The outer arm of an assembly robot needs a body that joins the elbow to a vertical tool shaft and carries their drives.

Datum: elbow axis, with the shaft at x = −275; heights from the robot's mounting face, in mm.

- Elbow reducer, from above: body Ø72, flange Ø93 seated at 229, eight M5 on Ø82.
- Shaft's lower nut, from below: ring Ø56, flange Ø72 seated at 200, six M4 on Ø64.
- Upper nut's bracket, at 243: M5 at (−232, ±40) and (−157, ±40); Ø4 dowels at (−219, 40) and (−170, −40).
- Roll motor's plate, at 218: M4 at (−111.7 ± 10, ±28).
- Intermediate shaft at x = −199.3.
- Cable housing, from below, at 212: dowels at (−79, ±24.5), M4 at (−84, ±17) and (−74, ±17).
- Cable bracket, at 218: M4 at (−57, −15) and (−57, 4); earth screw, M4, at (−61, −29).
- Brake release button, M12, through the wall at +y: x = −48, height 227.
- Belly cover, from below, on the stop at 194: M3 at (−157, ±30) and (−126, ±22.5).
- Accessories, from below, at 204.5: M4 at (−193, ±44) and (−177, ±44).
- The inner arm passes below, its top at 203. It must be stopped at 151.1°: about 23 kN, estimated. Its flank meets a TPU buffer glued to either side of the stop, a wedge 60 long, 12 high and 7 to 13 thick, thicker toward the shaft.
- A cover closes the top.
- Tool: 6 kg, or 100 N upwards.
- 1,000 a year.

The drives mount from above or below, so the frame is an open tray: an 8 mm floor with a wall round it, mostly 5 to 6 mm thick, which carries the bending between elbow and shaft. That shape draws straight from a die. Gravity die casting in A356, heat-treated to T6, suits 1,000 a year and leaves milling only at the seats, the rim, the stop's flanks and a few openings.

The underside lies at 206 mm, 3 mm over the inner arm. The nose swells down to 191 mm to take the lower nut. Four posts rise inside the wall to the bracket's faces at 243 mm, and a pad at 218 mm carries the roll motor.

The stop is cast on as a horseshoe of cheeks under the floor, 12 mm deep. The buffers on its flanks meet the inner arm at 151.1°; bare cheeks would meet it only at about 155°, metal on metal. The floor over it is 11 mm thick, because the blow tries to tip the cheeks. That blow is still to be tested.

Reducer and nut seats open on opposite sides. They are bored in one clamping, on a machine that turns the part between them, so that the shaft stands parallel to the elbow axis. A rebate round the rim locates a cover.

The model, in build123d:

```python
"""Frame. J2 is the elbow and J4 the shaft's roll; the elbow housing is the cable housing, and the spline nut the shaft's lower nut."""

import math
from build123d import *

OUTER_LINK = 275
SHAFT_X = -OUTER_LINK
DRAFT = 1.05
STOCK = 1.5
LEAD_IN = 0.5
PITCH = {2: 0.4, 3: 0.5, 4: 0.7, 5: 0.8, 6: 1, 8: 1.25}
CLEAR = {2: 2.4, 3: 3.4, 4: 4.5, 5: 5.5, 6: 6.6, 8: 9}
RUN_OUT = 3  # pitches of drilled hole under a blind thread
THREAD, DEEP_THREAD = {3: 8, 4: 7.5, 5: 10.5}, 11.5  # depths of blind threads
DOWEL = (4, 12)
DOWEL_SUNK = 7
DOWEL_TIGHT = DOWEL[0] - 0.02  # an ISO 2338 m6 dowel in a through hole is held by its interference alone


def ring(diameter, count, start=None, x=0):
    """Points evenly spaced on a circle; by default they straddle the x axis."""
    turns = [math.radians((180 / count if start is None else start) + 360 * k / count) for k in range(count)]
    return [(x + diameter / 2 * math.cos(a), diameter / 2 * math.sin(a)) for a in turns]


def both(*points):
    """Each point and its mirror image across the x axis."""
    return [(x, side * y) for x, y in points for side in (1, -1)]


def oblong(x0, x1, y0, y1, r):
    return [(x1 - r, y0 + r, r), (x1 - r, y1 - r, r), (x0 + r, y1 - r, r), (x0 + r, y0 + r, r)]


def slot(x0, x1, y, width):
    return [(x1, y, width / 2), (x0, y, width / 2)]


def disc(diameter, x=0, y=0):
    return [(x, y, diameter / 2)]


def grown(circles, by):
    return [(x, y, r + by) for x, y, r in circles]


def lean(height, angle=DRAFT):
    return abs(height) * math.tan(math.radians(angle))


J2_OD = 93
J2_BODY_D = 72
J2_SEAT_H = 28
J2_RING_HOLES = ring(82, 8)
TIE_THREAD = 5.5
J2_Z = 201
CABLE_HOLE = oblong(-91, -67, -10, 10, 8.5)
ELBOW_FLANGE, ELBOW_FLANGE_TOP, ELBOW_DOWELS = oblong(-92, -64, -29, 29, 5), 212, both((-79, 24.5))
ELBOW_SCREWS = both((-84, 17), (-74, 17))
BELT_PITCH = 5
J4_OUT_BELT = dict(large=56, small=16, teeth=69, width=12, z=218)
J4_IN_BELT = dict(large=40, small=14, teeth=63, width=9, z=197)
SLACK, TAKE_UP = 1, 1.5  # travel to slip on and to tighten one belt; the J4 motor also follows the intermediate shaft, and has twice as much


def pitch_radius(teeth):
    return teeth * BELT_PITCH / (2 * math.pi)


def centres(belt):
    """The distance between the pulleys at which the belt is taut."""
    big, small, length = pitch_radius(belt["large"]), pitch_radius(belt["small"]), belt["teeth"] * BELT_PITCH
    apart = length / 3
    for _ in range(30):
        a = math.asin((big - small) / apart)
        apart = (length - math.pi * (big + small) - 2 * a * (big - small)) / (2 * math.cos(a))
    return round(apart, 2)


IDLER_X = SHAFT_X + centres(J4_OUT_BELT)
J4_MOTOR_X = IDLER_X + centres(J4_IN_BELT)
NOSE_Z, FRAME_Z, SEAM_Z, NOSE_X = 191, 206, 243, -278
HEAD_R, FRAME_LEAN = 55, 3
HEAD = slot(NOSE_X, 0, 0, 2 * HEAD_R)
NOSE_COVE = [(54.5, NOSE_Z), (61, 200), (76, FRAME_Z)]
FLOOR_Z, PAD_Z, LIP_TOP, LIP_R, FRAME_ROOM_R = 214, 218, 247, 52.1, 49
TAIL_LUG, TAIL_LUG_TOP, TAIL_SCREW_Z = oblong(47.5, 53.5, -7, 7, 1.5), 260, 255
J2_SEAT_Z = J2_Z + J2_SEAT_H
PAD, FRAME_EARTH = oblong(-136, -51, -36, 36, 9), (-61, -29)
POSTS = [slot(-232, -219, y, 13) for y in (40, -40)] + [slot(-170, -157, y, 13) for y in (40, -40)]
BRACKET_SCREWS, BRACKET_DOWELS = both((-232, 40), (-157, 40)), [(-219, 40), (-170, -40)]
BELT_ROOM, BELT_ROOM_TOP = [(J4_MOTOR_X - 2 * SLACK, 0, 15), (IDLER_X, 0, 34.5)], 209.5
IDLER_HOLE, J4_HOLE = 27, slot(J4_MOTOR_X - 2 * SLACK, J4_MOTOR_X + 2 * TAKE_UP, 0, 28)
CHEEKS, CHEEK_Z = [(-159, -36.5, 3), (-102.5, -11, 10), (-102.5, 11, 10), (-159, 36.5, 3)], 194  # the J2 stop: a horseshoe round the J4 pulley
CHEEK_FLOOR, CHEEK_FLOOR_Z = oblong(-165, -85, -HEAD_R, HEAD_R, 3), 217  # the floor is thicker over it
BUTTON_AT, BUTTON_WALL, BUTTON_SEAT_D = (-48, 227), (50, 53), 16  # low in the wall at +y, which bends, and 230 from the shaft, so the hand on it is clear of what drops
BUTTON_FLAT, BUTTON_FLAT_Z = oblong(BUTTON_AT[0] - 13, BUTTON_AT[0] + 12.5, 40, BUTTON_WALL[0], 4.2), BUTTON_AT[1] - 9  # for its nut
ACCESSORY_PADS, ACCESSORY_HOLES, ACCESSORY_Z = [slot(-193, -177, y, 10) for y in (44, -44)], both((-193, 44), (-177, 44)), 204.5
BELLY_SEAT = [(-167.5, -32.5, 4.5), (-167.5, 32.5, 4.5), (IDLER_X, 0, 37)]
BELLY_TOP = 207
CHEEK_SCREWS = both((-157, 30), (-126, 22.5))
COVER_GATE, BELLY_GATE = slot(-143, -135, LIP_R + 6, 12), slot(-180, -168, 32.8, 8)  # reliefs for the mouldings' gate marks
GATE_RELIEF = 0.8
NUT_RING_D = 56
NUT_FLANGE_D = 72
NUT_FLANGE_T = 6
NUT_FLANGE_HOLES = ring(64, 6)
SPLINE_RING_Z = 194
J4_PLATE_SCREWS = both((-10, 28), (10, 28))
STAY_SCREWS = [(-57, -15), (-57, 4)]
PANEL_PLAY = 0.3
BULKHEAD_HOLE = 12 + PANEL_PLAY


def tangents(circles):
    """The outward normal, as an angle, of the tangent from each circle to the next."""
    return [math.atan2(b[1] - a[1], b[0] - a[0]) - math.acos((a[2] - b[2]) / math.dist(a[:2], b[:2]))
            for a, b in zip(circles, circles[1:] + circles[:1])]


def outline(circles, z=0):
    """The face inside an outline, at height z."""
    def on(circle, a):
        return Vector(circle[0] + circle[2] * math.cos(a), circle[1] + circle[2] * math.sin(a), z)
    if len(circles) == 1:
        return Face(Wire.make_circle(circles[0][2], Plane(origin=(*circles[0][:2], z))))
    normals, edges = tangents(circles), []
    for k, circle in enumerate(circles):
        start, end = normals[k - 1], normals[k]
        edges.append(Edge.make_three_point_arc(on(circle, start), on(circle, start + (end - start) % math.tau / 2), on(circle, end)))
        edges.append(Edge.make_line(on(circle, end), on(circles[(k + 1) % len(circles)], end)))
    return Face(Wire(edges))


def pad(circles, z0, z1, plane=Plane.XY, mode=Mode.ADD):
    return extrude(plane * outline(circles, z0), amount=z1 - z0, dir=plane.z_dir, mode=mode)


def pocket(circles, z0, z1, plane=Plane.XY):
    pad(circles, z0, z1, plane, Mode.SUBTRACT)


def drafted(circles, z0, z1, angle=DRAFT, edge=0, mode=Mode.ADD):
    """A cast or moulded pad or pocket that narrows from z0 to z1, where its edge is rounded."""
    body = Solid.make_loft([outline(circles, z0).outer_wire(), outline(grown(circles, -lean(z1 - z0, angle)), z1).outer_wire()], ruled=True)
    add(body.fillet(edge, level(body, z1)) if edge else body, mode=mode)


def level(body, z):
    """The edges that lie flat at height z."""
    return ShapeList(e for e in body.edges() if all(abs((e @ t).Z - z) < 1e-4 for t in (0, 0.5, 1)))


def holes(points, diameter, z0, z1, plane=Plane.XY):
    extrude([plane * outline(disc(diameter, *p), z0) for p in points], amount=z1 - z0, dir=plane.z_dir, mode=Mode.SUBTRACT)


def tapped(points, size, z, depth, plane=Plane.XY):
    """Blind threads from the face at z; a negative depth goes down."""
    holes(points, size, z, z + depth, plane)
    holes(points, size - PITCH[size], z + depth, z + depth + math.copysign(RUN_OUT * PITCH[size], depth), plane)


def reamed(points, diameter, z, depth):
    holes(points, diameter, z, z + depth)
    holes(points, round(diameter - 0.2, 1), z + depth, z + depth + math.copysign(1, depth))


def seat(diameter, mouth, floor, x=0):
    """A bore with a lead-in chamfer at its mouth."""
    pocket(disc(diameter, x), mouth, floor)
    add(Solid.make_cone(diameter / 2 + LEAD_IN, diameter / 2, LEAD_IN, Plane(origin=(x, 0, mouth), z_dir=(0, 0, floor - mouth))), mode=Mode.SUBTRACT)


def block(x0, x1, y0, y1, z0, z1, mode=Mode.ADD):
    add(Solid.make_box(x1 - x0, y1 - y0, z1 - z0, Plane(origin=(x0, y0, z0))), mode=mode)


J4_SCREWS = [(J4_MOTOR_X + x, y) for x, y in J4_PLATE_SCREWS]


def frame_casting():
    with BuildPart() as underside:  # flat, and swelling in a cove to the round nose
        block(NOSE_X - 90, 70, -90, 90, FRAME_Z, LIP_TOP)
        with BuildSketch(Plane.XZ.shift_origin((NOSE_X, 0, 0))):
            with BuildLine():
                ThreePointArc(*NOSE_COVE)
                Polyline(NOSE_COVE[-1], (0, FRAME_Z), (0, NOSE_Z), NOSE_COVE[0])
            make_face()
        revolve(axis=Axis((NOSE_X, 0, 0), (0, 0, 1)))
    with BuildPart() as frame:
        drafted(HEAD, LIP_TOP, NOSE_Z, FRAME_LEAN, edge=3)
        add(underside.part, mode=Mode.INTERSECT)
        for boss in ACCESSORY_PADS:
            drafted(boss, FRAME_Z, ACCESSORY_Z - 1, 5)
        drafted(grown(CHEEKS, STOCK), FRAME_Z, CHEEK_Z - STOCK)
        with BuildPart(mode=Mode.SUBTRACT):
            drafted(slot(NOSE_X, 0, 0, 2 * FRAME_ROOM_R), LIP_TOP, FLOOR_Z, edge=2)
            drafted(disc(2 * FRAME_ROOM_R + 2), FLOOR_Z, J2_SEAT_Z + STOCK, mode=Mode.SUBTRACT)
            drafted(oblong(-32, 5, -HEAD_R, HEAD_R, 3), FLOOR_Z, J2_SEAT_Z + STOCK, mode=Mode.SUBTRACT)
            drafted(grown(PAD, -1), FLOOR_Z, PAD_Z + 1, 3, mode=Mode.SUBTRACT)
            drafted(CHEEK_FLOOR, FLOOR_Z, CHEEK_FLOOR_Z, 30, mode=Mode.SUBTRACT)
            for (x1, y, r), (x0, _, _) in POSTS:
                drafted(oblong(x0 - r, x1 + r, *sorted((y - math.copysign(r, y), 1.5 * y)), r - 0.5), FLOOR_Z, SEAM_Z + STOCK, mode=Mode.SUBTRACT)
        drafted(TAIL_LUG, LIP_TOP, TAIL_LUG_TOP)
        drafted(oblong(47.1, 51, -7.4, 7.4, 1.9), J2_SEAT_Z, LIP_TOP)
        drafted(disc(J2_BODY_D - 2 * STOCK), J2_SEAT_Z + STOCK, FRAME_Z, mode=Mode.SUBTRACT)
        drafted(disc(NUT_RING_D - 2 * STOCK, SHAFT_X), NOSE_Z, FLOOR_Z, mode=Mode.SUBTRACT)
        drafted(disc(NUT_FLANGE_D - 2 * STOCK, SHAFT_X), NOSE_Z, SPLINE_RING_Z + NUT_FLANGE_T - STOCK, edge=2, mode=Mode.SUBTRACT)
        drafted(grown(BELT_ROOM, 0.3), NOSE_Z, BELT_ROOM_TOP, edge=1.5, mode=Mode.SUBTRACT)
    return frame.part


def post_top(post):
    """What the cutter clears to face a post."""
    (x1, y, r), (x0, _, _) = post
    return oblong(x0 - r - 6, x1 + r + 6, *sorted((math.copysign(31, y), math.copysign(FRAME_ROOM_R - 0.5, y))), 6.5)


with BuildPart() as frame:
    add(frame_casting())
    with BuildSketch(Plane.XY.offset(SEAM_Z)):  # rebate for the cover
        add(outline(grown(HEAD, 2)))
        add(outline(grown(HEAD, LIP_R - HEAD_R)), mode=Mode.SUBTRACT)
    extrude(amount=TAIL_LUG_TOP - SEAM_Z, mode=Mode.SUBTRACT)
    holes([(0, TAIL_SCREW_Z)], 3, LIP_R, 45, Plane.YZ)
    pocket(COVER_GATE, SEAM_Z, SEAM_Z - GATE_RELIEF)
    # J2 reducer and the stop's cheeks
    pocket(disc(J2_OD + 0.8), J2_SEAT_Z, SEAM_Z)
    seat(J2_BODY_D, J2_SEAT_Z, FRAME_Z)
    tapped(J2_RING_HOLES, 5, J2_SEAT_Z, -DEEP_THREAD)
    pocket(grown(CHEEKS, 2 * STOCK), NOSE_Z, CHEEK_Z)
    extrude(outline(grown(CHEEKS, 2 * STOCK), CHEEK_Z) - outline(CHEEKS, CHEEK_Z), amount=FRAME_Z - CHEEK_Z, dir=(0, 0, 1), mode=Mode.SUBTRACT)
    tapped(CHEEK_SCREWS, 3, CHEEK_Z, TIE_THREAD)
    # nut bracket
    for post in POSTS:
        pocket(post_top(post), SEAM_Z, LIP_TOP)
    tapped(BRACKET_SCREWS, 5, SEAM_Z, -DEEP_THREAD)
    reamed(BRACKET_DOWELS, DOWEL[0], SEAM_Z, -DOWEL_SUNK)
    # J4 drive, elbow housing and cable bracket
    pocket(PAD, PAD_Z, PAD_Z + 3)
    holes([(IDLER_X, 0)], IDLER_HOLE, BELT_ROOM_TOP, FLOOR_Z)
    pocket(J4_HOLE, NOSE_Z, PAD_Z)
    tapped([*J4_SCREWS, *STAY_SCREWS, FRAME_EARTH], 4, PAD_Z, -THREAD[4])
    pocket(CABLE_HOLE, ELBOW_FLANGE_TOP, PAD_Z)
    holes(ELBOW_DOWELS, DOWEL_TIGHT, ELBOW_FLANGE_TOP, PAD_Z)
    holes(ELBOW_SCREWS, CLEAR[4], ELBOW_FLANGE_TOP, PAD_Z)
    pocket(grown(ELBOW_FLANGE, 0.4), FRAME_Z, ELBOW_FLANGE_TOP)
    # brake release button
    pocket(BUTTON_FLAT, BUTTON_FLAT_Z, LIP_TOP)
    holes([BUTTON_AT], BUTTON_SEAT_D, -HEAD_R, -BUTTON_WALL[1], Plane.XZ)
    holes([BUTTON_AT], BULKHEAD_HOLE, -HEAD_R, -BUTTON_WALL[0], Plane.XZ)
    # spline nut, belly cover and accessory holes
    pocket(disc(NUT_FLANGE_D + 0.6, SHAFT_X), NOSE_Z, SPLINE_RING_Z + NUT_FLANGE_T)
    seat(NUT_RING_D, SPLINE_RING_Z + NUT_FLANGE_T, FLOOR_Z, SHAFT_X)
    holes([(SHAFT_X + x, y) for x, y in NUT_FLANGE_HOLES], 4, SPLINE_RING_Z, FLOOR_Z)
    pocket(BELLY_SEAT, NOSE_Z, BELLY_TOP)
    pocket(BELLY_GATE, BELLY_TOP, BELLY_TOP + GATE_RELIEF)
    for boss in ACCESSORY_PADS:
        pocket(grown(boss, 1), ACCESSORY_Z - 2, ACCESSORY_Z)
    holes(ACCESSORY_HOLES, 4, ACCESSORY_Z, FLOOR_Z + 1)

result = frame.part
```
